Extra ballast fills the rear corners of a forklift, beside the drive wheel, where it does most for grip. Positions are for the left corner: (x forward of the front axle, y left), in mm.

- Walls: y 253 inside, y 415 outside, x −865 in front. The rear corner is closed by a steel wall, rounded inside to 165 mm about (−1065, 250), and above it by a plastic cover, rounded inside to about 170 mm.
- Height available is 245 mm, on feet that leave a window below.
- Two 16 mm rods at (−975, 296) and (−975, 380) tie the pile down.
- Scanner and switch leads rise from the window near (−1050, 295).
- At least 70 kg per corner, in pieces one person can handle with care, up to 30 kg.
- Both corners should use the same part: six a truck, 900 a year.

The corner's plan decides the outline, and flame cutting follows it at no extra cost. Each piece is 80 mm S235 plate. Three make a pile 240 mm high, at about 26 kg each and 77 kg a corner.

The outline keeps 7 mm from the inside wall, 8 mm from the outside one and 19 mm from the front one. The rounded end has a radius of 157 mm about the same centre as the rear wall, which leaves 8 mm to the steel and about 13 mm to the plastic above it. A square block would have to stop short of the curve and lose the steel that lies furthest back.

A channel 60 mm wide and 48 mm deep in the inner edge lets the leads come straight up, and they can be laid in from the side. The rod holes are 17.5 mm. Nothing is countersunk or blind, so the piece turned over fits the right-hand corner.

CAD program (CadQuery, mm):

```python
"""Corner weight. The left one; turned over, it is the right one. The leads from the window come up its channel."""

import math
import cadquery as cq

CLEARANCE = {3: 3.4, 4: 4.5, 5: 5.5, 6: 6.6, 8: 9, 10: 11, 12: 13.5, 16: 17.5, 20: 22}

BODY_HALF = 430
REAR_X = -1245
CORNER_R = 180
CORNER_X = REAR_X + CORNER_R
CORNER_Y = BODY_HALF - CORNER_R
WEIGHT_X = -884
WEIGHT_YS = (260, 407)
WEIGHT_T = 80
WEIGHT_R = 157
WEIGHT_RODS = [(-975, 296), (-975, 380)]
WEIGHT_CHANNEL = (60, 48)
STEER_X = -1045

inner, outer = WEIGHT_YS
rear = CORNER_X - math.sqrt(WEIGHT_R**2 - (inner - CORNER_Y) ** 2)

channel = (
    cq.Workplane("XY")
    .center(STEER_X, inner)
    .rect(WEIGHT_CHANNEL[0], 2 * WEIGHT_CHANNEL[1])
    .extrude(WEIGHT_T)
    .edges("|Z")
    .fillet(10)
)

weight = (
    cq.Workplane("XY")
    .moveTo(WEIGHT_X, inner)
    .lineTo(WEIGHT_X, outer - 8)
    .tangentArcPoint((WEIGHT_X - 8, outer), relative=False)
    .lineTo(CORNER_X, outer)
    .tangentArcPoint((rear, inner), relative=False)
    .close()
    .extrude(WEIGHT_T)
    .cut(channel)
    .faces(">Z")
    .workplane(origin=(0, 0, 0))
    .pushPoints(WEIGHT_RODS)
    .hole(CLEARANCE[16])
)

result = weight
```
